Each long side of a machine frame has an opening that must be closed with a clean panel, with no screw heads showing outside. Datum: centre of the opening on the frame's outer face; x along, y up, z outward.

- Opening: 1,400 x 234 mm between welded tubes.
- Fixing points: six tabs with 6.6 mm holes at x = 0 and ±500, y = ±101. Their outer faces lie at z = -30. A hand can reach behind them only while the frame is empty.
- A separate plate will close each end of the panel.
- On one side a cable chain runs past at z = 51; stay within z = 45. On the same side the back of a connector box stands at z = 35, over x = 447 to 693 and y = -129 to -61; stay clear of it.
- Loads: knocks from feet and trolleys.
- Visible surface, coated, in a dusty workshop.
- Two to a machine, 600 a year.

A flat 1.5 mm sheet of this length would drum and dent, so the panel gets its stiffness from folds. It is DC01, laser cut and bent.

The face stands 30 mm proud, inside the 45 mm limit and 5 mm short of the connector box, so it can't come out much further. It has a 45° bevel along the top and bottom. From the bevels, flanges run 30 mm back into the opening. Returns 26 mm wide then lie flat against the tabs. The inside bend radius is 5 mm, for soft visible edges.

The returns have six 6.4 mm holes for M5 clinch nuts. The screws come from inside through the tabs, and nothing shows outside.

With its end plates the panel measures 1,397 x 231, which leaves 1.5 mm all round for weld error and coating. The oversize tab holes let the fitter even out that gap. The flanges and returns stop 30 mm short of each end, where the end plates slope in.

The model, in build123d:

```python
"""Skirt."""

import math
from types import SimpleNamespace as Sizes
from build123d import *

X, Y, Z = Vector(1, 0, 0), Vector(0, 1, 0), Vector(0, 0, 1)
BOTH = (-1, 1)
CLINCH = {4: (5.4, 7.9), 5: (6.4, 8.7)}  # self-clinching nuts: shank and body
THIN = 1.5
SKIRT_BEND = 5
SEAM_GAP = 0.1  # each side of a welded corner
FRAME_L = 1520
TUBE = 60
LOW_Z = 104
MID_Z = 398
SPAN_Y = FRAME_L - 2 * TUBE
OPENING_H = MID_Z - LOW_Z - TUBE
SKIRT_BEVEL, SKIRT_GAP = 30, 1.5
SKIRT_FLANGE, SKIRT_RETURN, SKIRT_SCREWS = 30, 26, (-500, 0, 500)
SKIRT_TAB = Sizes(width=30, height=28, hole=16)  # welded into the frame's opening


def on(point, normal=Z, along=None):
    """A place at a point, with its z along the normal."""
    return Location(Plane(point, x_dir=along or (Y if abs(normal.X) > 0.9 else X), z_dir=normal))


def rod(d, z0, z1, mode=Mode.ADD, at=(Location(),)):
    with Locations(*[place * Pos(0, 0, (z0 + z1) / 2) for place in at]):
        Cylinder(d / 2, abs(z1 - z0), mode=mode)


def drilled(places, d, depth):
    rod(d, -depth, 0, Mode.SUBTRACT, places)


def facet(out, *points):
    """One flat face of a sheet's show side, which looks roughly toward out."""
    points = [Vector(p) for p in points]
    normal = sum((a.cross(b) for a, b in zip(points, points[1:] + points[:1])), Vector()).normalized()
    if normal.dot(out) < 0:
        points, normal = points[::-1], -normal
    return Sizes(normal=normal, sides=list(zip(points, points[1:] + points[:1])))


def across_x(out, half, a, b):
    """A rectangular facet between two (y, z) points, half to each side."""
    return facet(out, (-half, *a), (half, *a), (half, *b), (-half, *b))


def shared(side, other):
    """The stretch of a side along which another side runs, or None."""
    way = (side[1] - side[0]).normalized()
    ends = sorted((p - side[0]).dot(way) for p in other)
    low, high = max(ends[0], 0), min(ends[1], (side[1] - side[0]).length)
    return (side[0] + way * low, side[0] + way * high) if high - low > 0.5 else None


def neighbour(skin, name, side):
    """The facet that meets this side, and the number of its own side there."""
    way = (side[1] - side[0]).normalized()
    for other, face in skin.items():
        for k, edge in enumerate(face.sides):
            if other != name and all((p - side[0]).cross(way).length < 0.01 for p in edge) and shared(side, edge):
                return other, k
    return None, None


def fold(skin, t, names=None, radius=None):
    """Adds a sheet behind the named facets of a skin. Each facet is a flange, bent at this radius, or t, from the
    first one before it that it meets; where facets meet otherwise, they stand corner to corner for welding."""
    names, radius = names or list(skin), radius or t
    meets = {n: [neighbour(skin, n, side) for side in skin[n].sides] for n in names}
    parent = {n: next(p for p in names[:i] if p in [m for m, _ in meets[n]]) for i, n in enumerate(names) if i}
    flats, solids = {}, []
    for name in names:
        normal, lines = skin[name].normal, []
        for (a, b), (other, _) in zip(skin[name].sides, meets[name]):
            way, back = (b - a).normalized(), 0
            if other:
                reach = t * math.tan(math.radians(normal.get_angle(skin[other].normal)) / 2)
                convex = normal.cross(skin[other].normal).dot(way) > 0
                bent = parent.get(name) == other or parent.get(other) == name
                back = reach * convex + (reach * radius / t if bent else SEAM_GAP)
            lines.append((a + normal.cross(way) * back, way))
        points = [p + u * ((q - p).cross(v).dot(normal) / u.cross(v).dot(normal)) for (p, u), (q, v) in zip(lines[-1:] + lines, lines)]
        flats[name] = list(zip(points, points[1:] + points[:1]))
        solids.append(Solid.extrude(Face(Wire.make_polygon(points)), -normal * t))
    for name, base in parent.items():
        k, j = next((k, j) for k, (other, j) in enumerate(meets[name]) if other == base)
        (a, b), normal = shared(flats[base][j], flats[name][k]), skin[base].normal
        turn = normal.cross(skin[name].normal)
        centre = a - normal * (radius + t) if turn.dot(b - a) > 0 else a + normal * radius
        edge = Face(Wire.make_polygon([a, b, b - normal * t, a - normal * t]))
        solids.append(Solid.revolve(edge, normal.get_angle(skin[name].normal), Axis(centre, turn)))
    add(solids[0].fuse(*solids[1:], tol=1e-4) if parent else solids[0])


SKIRT_HOLES = [on((x, s * (OPENING_H / 2 - SKIRT_TAB.hole), -SKIRT_FLANGE), -Z, X * s) for s in BOTH for x in SKIRT_SCREWS]


def skirt_skin():
    a, b, e = SPAN_Y / 2 - SKIRT_GAP, OPENING_H / 2 - SKIRT_GAP, SKIRT_BEVEL
    skin = {"face": across_x(Z, a - e, (e - b, e), (b - e, e))}
    for s in BOTH:
        skin["end", s] = facet(Z, (s * a, -b, 0), (s * a, b, 0), (s * (a - e), b - e, e), (s * (a - e), e - b, e))
        skin["bevel", s] = facet(Z, (-a, s * b, 0), (a, s * b, 0), (a - e, s * (b - e), e), (e - a, s * (b - e), e))
        skin["flange", s] = across_x(Y * s, a - e, (s * b, 0), (s * b, -SKIRT_FLANGE))
        skin["return", s] = across_x(-Z, a - e, (s * b, -SKIRT_FLANGE), (s * (b - SKIRT_RETURN), -SKIRT_FLANGE))
    return skin


with BuildPart() as skirt:
    fold(skirt_skin(), THIN, ["face", *[(name, s) for s in BOTH for name in ("bevel", "flange", "return")]], SKIRT_BEND)
    drilled(SKIRT_HOLES, CLINCH[5][0], THIN)

result = skirt.part
```
